Two bellows of a finger glove meet inside a cap and must be connected airtight, at +105 and -55 kPa. The connection also passes their push, at most 18 N, to an anchor below.

Datum: the air way's axis, midway between the bellows. Each bellows ends in a TPU neck of 8 mm bore and 0.6 mm wall, 6.3 mm long, starting 0.7 mm from the datum. In the underside of each neck's end is a notch 1.7 mm wide and 0.9 mm deep, which fixes the plane of bending. The cap's round inside is 9.8 mm across. The anchor has a slot 1.6 mm wide along the axis. Its floor is 7.05 mm below the axis, its top 4.9 mm below; one end is open and the other closes 3.7 mm from the axis.

The joint is permanent, and a leaking chain is replaced whole. Make 160,000 a year.

Rigid PVC suits a permanent joint here, because one solvent mix attacks both PVC and TPU, so the necks can be welded on. The part is injection moulded with a sleeve round each stem, which keeps parting lines off the sealing faces.

Each stem tapers from 8.5 to about 8.4 mm over 6.5 mm, so the neck is stretched by 0.4 to 0.5 mm. The lap is about 170 mm², and 18 N shears it with 0.1 MPa. A 7.6 mm nose starts the neck. Between the stems a 9.6 mm flange, 1.4 mm thick, stops both necks, and a 1.6 mm key on each face enters the notch.

A tongue 1.4 x 7 mm reaches 7 mm below the axis, so its last 2.1 mm stand in the anchor's slot and take the push. The bore is 5.8 mm at the ends, narrowing slightly to the middle for the core pins. A flat 0.4 mm deep on the flange keeps the gate's stub clear of the cap.

The part in FreeCAD (millimetres):

```python
"""Joiner. Joins two bellows inside a mount"""

import math
import FreeCAD as App
import Part
from FreeCAD import Vector

shoulder_len = 1
stem_d, nose_d, nose_len, air_way = 8.5, 7.6, 0.8, 5.8
key_w, key_len = 1.6, 0.8
flange_d = 9.6
gate_sink = 0.4
tongue_t, tongue_w, tongue_drop = 1.4, 7, 7
mount_len = 14
draft = 1
lead_in = 0.3


def tan(degrees):
    return math.tan(math.radians(degrees))


nose_x = mount_len / 2 + shoulder_len
bore_d = lambda depth, d=air_way: d - 2 * depth * tan(draft / 2)


def revolved(section):
    """Turns a section of (x, radius) points about the x axis."""
    points = [Vector(x, 0, r) for x, r in section]
    face = Part.Face(Part.makePolygon(points + points[:1]))
    return face.revolve(Vector(0, 0, 0), Vector(1, 0, 0), 360)


def fitting():
    """A tapered stem each way along x, the flange that the necks stop on, and the keys for their notches."""
    flange_x, land_x = tongue_t / 2, nose_x - nose_len
    half = [
        (flange_x, flange_d / 2), (flange_x, stem_d / 2),
        (land_x, bore_d(land_x - flange_x, stem_d) / 2), (nose_x, nose_d / 2), (nose_x, 0)]
    body = revolved(half[::-1] + [(-x, r) for x, r in half])

    # one bar through the flange makes both keys
    key_x = flange_x + key_len
    keys = Part.makeCylinder(flange_d / 2, 2 * key_x, Vector(-key_x, 0, 0), Vector(1, 0, 0))
    keys = keys.common(Part.makeBox(2 * key_x, key_w, flange_d, Vector(-key_x, -key_w / 2, -flange_d)))
    return body.fuse(keys)


def tongue():
    """Stands in the anchor's slot: it takes the bellows' thrust, and its flat foot keeps the chain from rolling."""
    tab = Part.makeBox(tongue_t, tongue_w, tongue_drop, Vector(-tongue_t / 2, -tongue_w / 2, -tongue_drop))
    upright = [e for e in tab.Edges if e.BoundBox.ZLength > tongue_drop / 2]
    return tab.makeChamfer(lead_in, upright)


def gate_flat():
    """Sinks the gate's stub clear of the mount."""
    return Part.makeBox(
        2 * nose_x, flange_d, 2 * gate_sink, Vector(-nose_x, -flange_d / 2, flange_d / 2 - gate_sink))


def stem_bore():
    """The air way, narrowing from each stem's nose to the middle."""
    return revolved([
        (nose_x, 0), (nose_x, air_way / 2), (0, bore_d(nose_x) / 2), (-nose_x, air_way / 2), (-nose_x, 0)])


joiner = fitting().fuse(tongue())
joiner = joiner.cut(stem_bore())
joiner = joiner.cut(gate_flat())

result = joiner.removeSplitter()
Part.show(result)
```
